Buyers take their candy from an opening in a vending machine's left door. A raised frame should lead the eye to it and carry two more signs. Design the frame's thick backing; a thin coloured face will follow its outline.

Datum: the middle of the opening's lower edge.

- Opening: 376 x 464 mm, corners of 15 mm. It must stay free.
- Instruction sign: 392 x 255 mm, its middle 712 mm above.
- Heart sign: 302 mm across at 34 mm below, with its point 133 mm below.
- Door lock: its middle lies 223 mm right and 110 below. Its case is 34 mm wide and reaches up to 60 below; its handle sweeps a radius of 42 mm.
- The door ends 271 mm to the left and 282 to the right.
- Light, glued on, indoors.
- 200 a year.

The frame must be wide at the opening but keep away from the lock, so its foot is a half circle. It is 490 mm wide, which leaves 57 mm beside most of the opening. From 97 mm above the sill it follows a 490 mm circle down to 148 mm under it. At the top of the lock's case the curve has already drawn in to 188 mm from the middle, 18 mm to the side of the case and at least 14 mm from its corner, and the handle can turn freely.

The heart fits in the round foot, with 15 mm below its point. The top ends 896 mm up, 56 mm over the instruction sign, with corners of 45 mm.

I cut it on a router from 15 mm rigid foam board, never by laser: such board is usually PVC, which gives off hydrogen chloride under the beam. One sheet of 490 x 1,044 mm gives the depth at little weight, and the opening's cut-out matches the door's.

CAD program (CadQuery, mm):

```python
"""Surround base."""

import cadquery as cq

HATCH_W = 376
HATCH_SILL = 692
HATCH_H = 464
FOAM = 15
SURROUND = (490, 544, 1588)  # width, bottom, top

t = FOAM

w, low, high = SURROUND[0] / 2, SURROUND[1] - HATCH_SILL, SURROUND[2] - HATCH_SILL

opening = (
    cq.Workplane("XY")
    .center(0, HATCH_H / 2)
    .rect(HATCH_W, HATCH_H)
    .extrude(t)
    .edges("|Z")
    .fillet(15)
)

result = (
    cq.Workplane("XY")
    .moveTo(-w, low + w)
    .threePointArc((0, low), (w, low + w))
    .lineTo(w, high)
    .lineTo(-w, high)
    .close()
    .extrude(t)
    .edges("|Z and >Y")
    .fillet(45)
    .cut(opening)
)
```
